Hatch under the base of a robot in a spray booth; it closes a room that holds cables and clean air.

- It sits in a round recess, 300 mm across, whose face looks down, 24 mm above the floor. The opening inside is 256 mm.
- Eight M6 threads on a 278 mm circle, evenly spaced.
- A gasket, 1.6 mm thick when tightened, lies between.
- Plate and screw heads must stay at least 10 mm above the floor, which is washed down.
- Overpressure from above: up to 100 mbar.
- Solvent and water splash it.
- One per robot, 600 robots a year.

The hatch only has to be flat and tight, so it is a plain disc, laser-cut from 5052-H32 sheet. This alloy stands up to washing, and paint protects it further.

Its diameter is 296 mm, which leaves 2 mm of play all round in the recess. Eight clearance holes of 6.6 mm lie 9 mm inside the edge.

Thickness follows from the pressure. Taken as a disc resting on the screw circle, 100 mbar gives 1.24 × 0.01 × 139² / 4² = 15 MPa in a 4 mm plate, far below yield. It bulges by about half a millimetre, mostly in the middle and away from the gasket.

With gasket, plate and low button heads of 3.3 mm, 15 mm stays free above the floor. A bent or ribbed cover would gain nothing.

The model, in CadQuery:

```python
"""Bottom plate. z = 0 is the face that lies on the gasket, and z runs down from it toward the floor."""

import cadquery as cq

CLEARANCE = {3: 3.4, 4: 4.5, 5: 5.5, 6: 6.6, 8: 9, 10: 11, 12: 13.5, 16: 17.5, 20: 22}
HATCH_PLATE = 296
HATCH_THICK = 4

thickness = HATCH_THICK
hole = CLEARANCE[6]

plate = (
    cq.Workplane("XY")
    .circle(HATCH_PLATE / 2)
    .extrude(thickness)
    .faces(">Z")
    .workplane()
    .polarArray(278 / 2, 22.5, 360, 8)
    .hole(hole)
)

result = plate
```
